A rotary valve in an aluminium damper block needs a wear-proof sleeve, two per damper and 3,000 a year. Heights are from the floor of its 10 mm bore.

The spool inside is 5.98 mm thick, with a cross hole of 2.5 mm at 5 mm; its wider head begins at 12.5 mm, and in use the oil lifts the spool 0.1 mm higher. A small motor turns the spool with 0.03 N m, so drag must stay low. Oil at up to 130 bar arrives at 5 mm from the front, through a 3.3 mm gallery that runs on behind the bore, and leaves through the spool's hollow lower end, into a 5 mm hole in the floor.

The sleeve must not turn or leak past its outside to the open top, even when the block is hot and has grown. The openings must face fore and aft within a few degrees, as the spool's angle meters the oil. Spark erosion isn't available.

Fine metering edges in fast oil need hard steel: 420, turned, drilled, hardened, then ground inside and out. The outside is 10.03 mm, so the sleeve is pressed in with 0.03 mm of interference.

Two opposite 2.5 mm ports are drilled through at 5 mm. A single port would push the spool aside with 13 × 4.9 = 64 N; at a friction of 0.1 that is 0.019 N m, most of what the motor has. A groove 4 mm wide round the outside feeds both ports equally. It leaves a 1 mm wall, which 130 bar squeezes with 13 × 4 / 1 = 52 MPa.

A hot block loosens the press fit, so a second groove above holds an 8 × 1 O-ring against the open top.

Two flats, 8.4 mm apart on the top 1.5 mm, let the pressing tool hold the ports fore and aft. The sleeve is 12.5 mm long and ends under the spool's head.

The part in OpenSCAD (millimetres):

```openscad
// Valve sleeve. z points up the bore, whose floor is at z = 45.

$fn = 96;
eps = 0.01;

SIDES = [-1, 1];
LEAD = 0.4;  // lead-in chamfer
PRESS = 0.03;

FEED_Z = 50;
SLEEVE_D = 10;
SLEEVE_Z0 = 45;
SLEEVE_Z1 = 57.5;
SPOOL_D = 6;
SLEEVE_GROOVE = [SPOOL_D + 2, FEED_Z - 2, 4];  // root diameter, start, width
SLEEVE_RING_Z = 54;
SLEEVE_RING_GROOVE = [SLEEVE_D - 1.6, SLEEVE_RING_Z - 0.7, 1.4];
SLEEVE_FLATS = [8.4, 1.5];  // across and high: a twin mandrel presses both sleeves in by them, with their ports fore and aft
VALVE_PORT = 2.5;

d = SLEEVE_D + PRESS;

// The four corners of a turned groove, from diameters.
function groove(outer, size) = let (root = size[0], start = size[1], width = size[2]) [
    [outer / 2, start],
    [root / 2, start],
    [root / 2, start + width],
    [outer / 2, start + width]
];

module body() {
    rotate_extrude()
        polygon(concat(
            [
                [SPOOL_D / 2, SLEEVE_Z0],
                [d / 2 - LEAD, SLEEVE_Z0],
                [d / 2, SLEEVE_Z0 + 2 * LEAD]
            ],
            groove(d, SLEEVE_GROOVE),
            groove(d, SLEEVE_RING_GROOVE),
            [
                [d / 2, SLEEVE_Z1],
                [SPOOL_D / 2 + LEAD, SLEEVE_Z1],
                [SPOOL_D / 2, SLEEVE_Z1 - 2 * LEAD]
            ]
        ));
}

module ports() {
    translate([0, 0, FEED_Z])
        rotate([0, 90, 0])
            cylinder(d = VALVE_PORT, h = SLEEVE_D + 2, center = true);
}

module flats(across, z0, z1) {
    for (s = SIDES)
        translate([-across, s * across * 3 / 4 - across / 4, z0])
            cube([2 * across, across / 2, z1 - z0 + eps]);
}

// the groove feeds two opposite ports, so that pressure doesn't load the spool
difference() {
    body();
    ports();
    flats(SLEEVE_FLATS[0], SLEEVE_Z1 - SLEEVE_FLATS[1], SLEEVE_Z1);
}
```
